- Job: one of four soft mounts that keep motor vibration from the motion sensor on a quadcopter's circuit board.
- The board is 1.2 mm thick, with 3.0 mm holes. Its upper face is the datum.
- An M2 screw passes through each hole and must not touch the board.
- Above, the screw draws the mount against a flat round seat, 4.2 mm across at the smallest. The seat may lie 1.5 to 2.5 mm above the datum.
- Below, an M2 lock nut closes the joint, with up to 2 mm of room under the board.
- Vibration: 400 to 700 Hz, at 0 to 35 °C.
- Fitted by hand; 80,000 a year.

The mount must isolate the board both along the screw and sideways, so soft material has to lie above, below and inside the hole. A one-piece silicone button does all three. It is moulded, and soft enough to be pushed through the hole by hand.

The waist is 3.0 mm across and 1.2 mm long, to fill the hole. The 2.0 mm bore guides the screw and keeps 0.5 mm of silicone between it and the board.

Both heads are 4.4 mm across, so they overlap the hole's edge by 0.7 mm all round. Inside its chamfer the upper head's end face is 3.6 mm across, so it rests wholly on even the smallest seat. Clamped, the upper head is 1.8 mm thick and the lower 1.3 mm, both within the room given. These are the sizes as squeezed by the nut. Free, the mount is longer. The outer edges are chamfered by 0.4 mm, which helps the head through the hole.

The model, in build123d:

```python
"""Grommet. z = 0 is the board's lower face; the datum, its upper face, is at z = 1.2."""

from functools import cache
from build123d import *

BOARD_T = 1.2
BOARD_HOLE = 3
GROMMET_D, GROMMET_OVER, GROMMET_UNDER = 4.4, 1.8, 1.3  # as the lock nuts squeeze them, by a sixth


def turned(profile):
    """A solid of revolution about z from (radius, z) points."""
    with BuildPart() as solid:
        with BuildSketch(Plane.XZ):
            Polygon(*profile, align=None)
        revolve(axis=Axis.Z)
    return solid.part


@cache
def make_grommet():
    r, waist, top = GROMMET_D / 2, BOARD_HOLE / 2, BOARD_T + GROMMET_OVER
    return turned([(1, -GROMMET_UNDER), (r - 0.4, -GROMMET_UNDER), (r, 0.4 - GROMMET_UNDER), (r, 0), (waist, 0), (waist, BOARD_T), (r, BOARD_T), (r, top - 0.4), (r - 0.4, top), (1, top)])


result = make_grommet()
```
